This cover closes the top of a small camera drone and is what the buyer sees first. Datum: ground under the feet, x forward, y from the middle.

- Clear the electronics, up to z 69, and let satellite signals through to an antenna at x 31.
- Meet the lower body at z 38.5 behind x -29, rising to z 56.1 at x -11 and dropping to 53 from x 42.9 to 68.1. Also cover two hinge housings that reach y ±37.5 between x -51.5 and -33.5.
- Folded arms need the space outside y ±22.5 (±17.5 round x -60) from z 44.8 to 55.8, and their motors rise to z 65.5 there. The round tops of their legs, 21 mm wide at (-60, ±28), hang to z 44.3. Their propeller blades fold forward over the roof's edges, as far as x -4 and in to y ±11; near the tips their undersides lie at about z 73.3 at y ±11 and 72.4 at y ±17, but their roots hang to 70.3 at y ±17, round x -54.
- Four body towers at (-46, ±8) and (50.5, ±22.4) have round seats 3.9 wide and 1 deep, with floors at z 61 and 58.5. Thread-forming 1.7 mm screws come up through them and reach 4.8 mm in.
- Carry a light strip on the crown, 53.5 x 5.4 mm with round ends, from x -41.5 to 12. Under the roof it has a flange, 63.5 x 8 mm and 1.2 mm thick at its two 1.8 mm holes, at x -44.3 and 14.8.
- Clear two 7.2 mm lamp barrels at y ±18.3, z 55.3.
- 50,000 a year.

Appearance and the antenna settle the material: ABS moulds to a gloss and, left unpainted, lets the satellite signal through. The wall is about 1.2 mm. The roof is arched both ways, with a 114 mm radius across, which stiffens it without ribs that could show as sink marks.

Its edge follows the stepped seam. Two caps grow from the flanks over the hinge housings, while ahead of x -11 the wall stays above the folded arms, and behind that it stands inboard of them.

Four bosses hang from the roof and taper to about 3.7 mm, so they enter the 3.9 mm seats and place the shell before any screw is driven. Their pilot holes run over 7.5 mm deep, so a screw that reaches 4.8 mm never bottoms. The bosses' walls are about 1.35 mm thick where they meet the 1.2 mm roof, against the usual limit of 0.7 mm, and under a plain roof they would be likely to show as sink marks in the gloss. Screws and seats need that thickness, so the roof gives way instead: a ring about 1 mm wide and 0.4 mm deep is sunk into its inside round each boss, and the pilot holes run equally far into it. At the rear bosses, the largest ball that fits into the root shrinks from 1.58 to 1.37 mm; walls of 0.7 mm under a plain roof would give 1.30 mm. The holes' core pins end along the roof's slope, so they are keyed against turning. A faint mark may remain, and the first mouldings must be looked at for it in slanting light.

The slot for the light strip has 0.1 mm of room all round. Two 1.6 mm pegs pass through the strip's holes and are melted into 2.8 mm heads, which saves screws under the thin crown.

The part in FreeCAD (millimetres):

```python
"""Top shell."""

import math
import FreeCAD as App
import Part
from FreeCAD import Vector

WALL = 1.2  # shells
DRAFT = 0.7
PILOT = 1.35
BOSS = 3.8
RING_W, RING_DEPTH = 1, 0.4  # sunk into the roof's inside round each boss, against sink marks
RIM = [(-60, 16, 4), (5.5, 21.5, 10), (34.5, 34.6, 16), (78.3, 19.2, 8.5)]
NOSE_TIP = (81, 0, 60)
SHOULDER_Z = [66, 66.5, 59, 61, 59.5]  # where the upright wall ends, at each corner of RIM and at the tip
CREASE = [(-58.3, 13.3, 3), (4.5, 18.2, 20), (30, 25, 45), (66, 14.5, 5.5), (67.6, 0, 60)]
BULGE = [0.54, 0.54, 0.72, 1, 0.8]  # 0.5 is a flat bevel
CROWN, CROWN_R = [(-66, 69.5), (-40, 71.2), (-15, 72.7), (10, 73.8), (30, 73.9), (50, 72.3), (66, 69.3), (84, 64.3)], 110  # 110 sets the roof's drop 40 mm out; the arc drawn through it has a radius of 114
FLOOR_Z = 38.5
SEAM_Z = 56.1
BAND_Z = 53
NOSE_X = 68.4
SEAM = [(-90, FLOOR_Z), (-29, FLOOR_Z), (-11, SEAM_Z), (42.5, SEAM_Z), (42.9, BAND_Z), (NOSE_X - 0.3, BAND_Z), (NOSE_X - 0.1, SEAM_Z), (120, SEAM_Z)]
OUTRIGGER, OUTRIGGER_TOP = [(-54.6, 12, 0), (-31, 12, 0), (-33.5, 37.5, 1.6), (-51.5, 37.5, 1.6)], 44
STRIP_FROM, STRIP_TO, STRIP_W, STRIP_EAR = -41.5, 12, 5.4, 2.8
LAMP_Y = 18.3
LAMP_Z = 55.3
LAMP_D = 7.2
SHELL_SCREWS = [(-46, 8, 61), (50.5, 22.4, 58.5)]  # x, y and the floor of the seat in the tower's top


def tan(degrees):
    return math.tan(math.radians(degrees))


def whole(half):
    """A half outline and its mirror image."""
    return [*half, *((x, -y, *rest) for x, y, *rest in reversed(half) if y)]


def pairs(places):
    return [(x, side * y, *rest) for x, y, *rest in places for side in (1, -1)]


def both(solid):
    return [solid, solid.mirror(Vector(0, 0, 0), Vector(0, 1, 0))]


def corners(points):
    """For each corner of an outline: its point, its radius and the two ways along its sides."""
    flat = [Vector(p[0], p[1], 0) for p in points]
    return [(p, q[2], (flat[k - 1] - p).normalize(), (flat[(k + 1) % len(flat)] - p).normalize()) for k, (p, q) in enumerate(zip(flat, points))]


def inset(points, by, least=0.5):
    """The outline that lies `by` inside another, with no rounded corner under the least radius."""
    hand = math.copysign(1, sum(a[0] * b[1] - a[1] * b[0] for a, b in zip(points, [*points[1:], points[0]])))
    out = []
    for p, r, back, on in corners(points):
        n0, n1 = Vector(back.y, -back.x, 0) * hand, Vector(-on.y, on.x, 0) * hand
        q = p + (n0 + n1) * (by / (1 + n0.dot(n1)))
        out.append((q.x, q.y, r and max(r - math.copysign(1, on.dot(n0)) * by, least)))
    return out


def outline(points, z):
    """A closed wire at height z from corners (x, y, radius)."""
    arcs = []
    for p, r, back, on in corners(points):
        p = p + Vector(0, 0, z)
        half = back.getAngle(on) / 2
        if r:
            middle = (back + on).normalize()
            arcs.append((p + back * (r / math.tan(half)), p + middle * (r / math.sin(half) - r), p + on * (r / math.tan(half))))
        else:
            arcs.append((p, None, p))
    edges = []
    for (a, mid, b), after in zip(arcs, [*arcs[1:], arcs[0]]):
        if mid is not None:
            edges.append(Part.Arc(a, mid, b).toShape())
        if (after[0] - b).Length > 1e-6:
            edges.append(Part.LineSegment(b, after[0]).toShape())
    return Part.Wire(edges)


def drafted(points, z0, z1):
    """An outline, true at z0, drawn to z1 and narrowing by the draft."""
    top = inset(points, abs(z1 - z0) * tan(DRAFT), 0)
    return Part.makeLoft([outline(points, z0), outline(top, z1)], True, True)


def post(x, y, d, z0, z1):
    """A round boss or core, d across at z0 and narrowing toward z1."""
    high = abs(z1 - z0)
    return Part.makeCone(d / 2, d / 2 - high * tan(DRAFT), high, Vector(x, y, z0), Vector(0, 0, z1 - z0))


def bore(x, y, d, z0, z1):
    return Part.makeCylinder(d / 2, abs(z1 - z0), Vector(x, y, z0), Vector(0, 0, z1 - z0))


def pilot(x, y, z0, z1):
    """The cored hole for a thread-forming screw that enters at z0."""
    return post(x, y, PILOT + 0.1, z0, z1)


def crown_line(under=0):
    """The roof's line along the middle; its parameter is x."""
    curve = Part.BSplineCurve()
    curve.interpolate(Points=[Vector(a, 0, b - under) for a, b in CROWN], Parameters=[float(a) for a, _ in CROWN])
    return curve


def crown_z(x, y=0):
    return crown_line().value(x).z - y * y / (2 * CROWN_R)


def crown(under=0):
    """All that lies below the arched top, or so far under it."""
    drop = 40 ** 2 / (2 * CROWN_R)
    sections = []
    for top in crown_line(under).toShape().discretize(Number=9):
        left, right = top + Vector(0, 40, -drop), top + Vector(0, -40, -drop)
        sides = Part.makePolygon([right, Vector(top.x, -40, 20), Vector(top.x, 40, 20), left])
        sections.append(Part.Wire([Part.Arc(left, top, right).toShape(), *sides.Edges]))
    return Part.makeLoft(sections, True, False, False, 8)


def ring(points, trims):
    """A closed line through corners in space, each rounded from so far along its sides."""
    ends = [(p + (points[k - 1] - p) * a, p, p + (points[(k + 1) % len(points)] - p) * b) for k, (p, (a, b)) in enumerate(zip(points, trims))]
    edges = []
    for corner, after in zip(ends, [*ends[1:], ends[0]]):
        bend = Part.BezierCurve()
        bend.setPoles(list(corner))
        edges += [bend.toShape(), Part.LineSegment(corner[2], after[0]).toShape()]
    return Part.Wire(edges)


def trims_of(points):
    """The share of its two sides that each corner's radius takes."""
    found = corners(points)
    reach = [r / math.tan(back.getAngle(on) / 2) for _, r, back, on in found]
    return [(t / (found[k - 1][0] - c[0]).Length, t / (found[(k + 1) % len(found)][0] - c[0]).Length) for k, (c, t) in enumerate(zip(found, reach))]


def skin(under=0):
    """The top shell's outer form, or the form so far inside it: upright wall, swelling bevel and arched top."""
    rim, crease = inset(whole([*RIM, NOSE_TIP]), 1.1 * under), inset(whole(CREASE), 0.62 * under)
    heights, bulges = SHOULDER_Z + SHOULDER_Z[-2::-1], BULGE + BULGE[-2::-1]
    low_trims, top_trims = trims_of(rim), trims_of(crease)
    foot = [Vector(x, y, 34) for x, y, _ in inset(rim, -16 * tan(DRAFT))]
    shoulder = [Vector(*inset(rim, (z - 50) * tan(DRAFT))[k][:2], z - 0.4 * under) for k, z in enumerate(heights)]
    edge = [Vector(q[0], q[1], crown_z(*p[:2]) - 0.95 * under) for p, q in zip(whole(CREASE), crease)]

    def course(t):
        points = []
        for a, c, bulge in zip(shoulder, edge, bulges):
            b = Vector(c.x + (a.x - c.x) * bulge, c.y + (a.y - c.y) * bulge, a.z + (c.z - a.z) * (0.27 + bulge * 0.45))
            points.append(a * (1 - t) ** 2 + b * (2 * t * (1 - t)) + c * t ** 2)
        share = min(t, 1)
        return points, [(a + (c - a) * share, b + (d - b) * share) for (a, b), (c, d) in zip(low_trims, top_trims)]

    base, wires, (last, trims) = ring(foot, low_trims), [ring(*course(t)) for t in (0, 0.6, 1.2)], course(1.2)
    lid = ring([Vector(p.x, p.y, 80) for p in last], trims)
    bands = [
        Part.makeLoft([base, wires[0]], False, True),
        Part.makeLoft(wires, False, False, False, 8),
        Part.makeLoft([wires[-1], lid], False, True),
    ]
    faces = Part.makeCompound([Part.Face(base), Part.Face(lid), *(face for band in bands for face in band.Faces)])
    faces.sewShape()
    form = Part.makeSolid(faces.Shells[0])
    if not form.isValid():
        form.fix(1e-7, 1e-7, 1e-7)
    return form.common(crown(under)).Solids[0]


def under_seam():
    points = [Vector(x, -80, z) for x, z in [*SEAM, (120, -40), (-90, -40), SEAM[0]]]
    return Part.Face(Part.makePolygon(points)).extrude(Vector(0, 160, 0))


def lamp_room():
    start = NOSE_X - 0.1
    return Part.makeCylinder((LAMP_D + 0.5) / 2, 110 - start, Vector(start, LAMP_Y, LAMP_Z), Vector(1, 0, 0))


def strip_room(more, z0, z1):
    """The light strip's round-ended shape, so much larger all round."""
    r = STRIP_W / 2 + more
    x0, x1 = STRIP_FROM + STRIP_W / 2, STRIP_TO - STRIP_W / 2
    a, b, c, d = Vector(x0, -r, z0), Vector(x1, -r, z0), Vector(x1, r, z0), Vector(x0, r, z0)
    wire = Part.Wire([
        Part.LineSegment(a, b).toShape(),
        Part.Arc(b, Vector(x1 + r, 0, z0), c).toShape(),
        Part.LineSegment(c, d).toShape(),
        Part.Arc(d, Vector(x0 - r, 0, z0), a).toShape(),
    ])
    return Part.Face(wire).extrude(Vector(0, 0, z1 - z0))


def stakes():
    """The two pegs that hold the light strip: place, and the height of the strip's underside there."""
    return [(x, crown_z(x) - WALL - 1.2) for x in (STRIP_FROM - STRIP_EAR, STRIP_TO + STRIP_EAR)]


def outrigger_cap(under=0):
    cap = drafted(inset(OUTRIGGER, under), FLOOR_Z - 2, OUTRIGGER_TOP - under)
    if under:
        return cap
    return cap.makeFillet(0.7, [e for e in cap.Edges if e.BoundBox.ZMin > OUTRIGGER_TOP - 0.001])


def boss_rings():
    """The room round each boss, up to where the roof is thinned."""
    roof = skin(WALL - RING_DEPTH)
    return [post(x, y, BOSS + 0.3 + 2 * RING_W, z, 76).common(roof) for x, y, z in pairs(SHELL_SCREWS)]


def shell_bosses():
    """They root in the thinned roof, which also ends their pilot holes."""
    roof = skin(WALL * 0.5)
    return [post(x, y, BOSS + 0.3, 76, z).common(roof).cut(pilot(x, y, z - 0.1, 76)) for x, y, z in pairs(SHELL_SCREWS)]


staked = True  # the pegs with their heads melted; False gives them as moulded, straight and 1.5 past the strip's underside

shell = skin().fuse(both(outrigger_cap()))
for room in [skin(WALL), *both(outrigger_cap(WALL)), under_seam(), *both(lamp_room()), strip_room(0.1, 66, 78), *boss_rings()]:
    shell = shell.cut(room)
shell = shell.fuse(shell_bosses())
for x, z in stakes():
    shell = shell.fuse(bore(x, 0, 1.6, z + 1.8, z if staked else z - 1.5))
    if staked:
        shell = shell.fuse(bore(x, 0, 2.8, z, z - 0.5))

result = shell
Part.show(result)
```
